Please design the rear mounting of a lift actuator. It holds the actuator's eye on a pin and passes the thrust into a steel pad below.

The pin's axis is the origin: x along the pin, y rearward, z up.
- Eye: 24 mm wide, reaching 16 mm behind, above and below the axis, for a 17 mm pin.
- The actuator leads forward, sloping down by 1.3 to 2.3° as it works. Its gear case is wider than the eye and begins at y = -24.
- Pad: top face at z = -27, with M8 threads at x = ±15, y = 34 and 52.
- The pin is turned to 16.96 mm, is headed, takes a clip at its other end, and grips 50 mm.

Thrust is 14 kN, straight rearward. The pin has to be removable for service. Indoors, no washing. 800 pieces a year.

At 800 a year a milled block is simpler than a welded fork, and the pin's hole stays parallel to the foot. I mill it from S355 bright bar and zinc plate it.

The block is 50 wide, the pin's grip, and 46 high. A 25 mm slot from the front gives the eye 0.5 mm a side and leaves two 12.5 mm cheeks. Pressure at the pin is 14 000 / (2 x 12.5 x 17) = 33 MPa.

The slot ends at y = 24 with 10.5 mm corners, so a stout cutter can make it. In those corners the eye has only 0.2 mm, which limits its side play. The front face at y = -18 is 6 mm from the gear case at the pin's height; at the steepest slope the case's lower edge swings in to 4.9 mm, which is still clear.

The thrust tips the block rearward, so it runs on to y = 64, behind the screws. The front pair then pulls with about 5.4 kN each, which M8 screws hold easily. The thrust itself crosses the foot by friction: at a coefficient of 0.15 that takes 14 / 0.15 = 93 kN of clamping, or 23 kN a screw. Class 8.8 gives only about 17 kN, and the block would slip in its holes. So the screws must be class 12.9, tightened to about 29 kN each, on a pad face kept free of paint. Their 9 mm holes go down the full height.

The model, in FreeCAD:

```python
"""Actuator anchor."""

import FreeCAD as App
import Part
from FreeCAD import Vector

HEIGHT = 322
LIFT_T = 4
CHANNEL_T = 3
LIFT_FLOOR = HEIGHT + LIFT_T
CHANNEL_FLOOR = LIFT_FLOOR + CHANNEL_T
PIN_D = 17
ANCHOR_Z = 366
ANCHOR_W = 50
ANCHOR_H = 46
ANCHOR_PAD_T = 10
EYE_W = 24
ANCHOR_SCREWS = [(x, y) for x in (-15, 15) for y in (34, 52)]
CLEAR = {3: 3.4, 4: 4.5, 5: 5.5, 6: 6.6, 8: 9, 10: 11, 12: 13.5}

ANCHOR_LOW = CHANNEL_FLOOR + ANCHOR_PAD_T - ANCHOR_Z
ANCHOR_FRONT, ANCHOR_BACK, ANCHOR_SLOT = -18, 64, 24


def make_actuator_anchor():
    """Clevis for the actuator's rear eye; its origin is the pin."""
    anchor = Part.makeBox(ANCHOR_W, ANCHOR_BACK - ANCHOR_FRONT, ANCHOR_H,
                          Vector(-ANCHOR_W / 2, ANCHOR_FRONT, ANCHOR_LOW))

    slot = Part.makeBox(EYE_W + 1, ANCHOR_SLOT + 40, ANCHOR_H - ANCHOR_LOW,
                        Vector(-EYE_W / 2 - 0.5, -40, ANCHOR_LOW))
    slot = slot.makeFillet(10.5, [e for e in slot.Edges if e.BoundBox.ZLength > 1])

    pin = Part.makeCylinder(PIN_D / 2, ANCHOR_W, Vector(-ANCHOR_W / 2, 0, 0), Vector(1, 0, 0))
    screws = [Part.makeCylinder(CLEAR[8] / 2, ANCHOR_H - ANCHOR_LOW, Vector(x, y, ANCHOR_LOW))
              for x, y in ANCHOR_SCREWS]

    for tool in [slot, pin] + screws:
        anchor = anchor.cut(tool)
    return anchor.removeSplitter()


result = make_actuator_anchor()
Part.show(result)
```
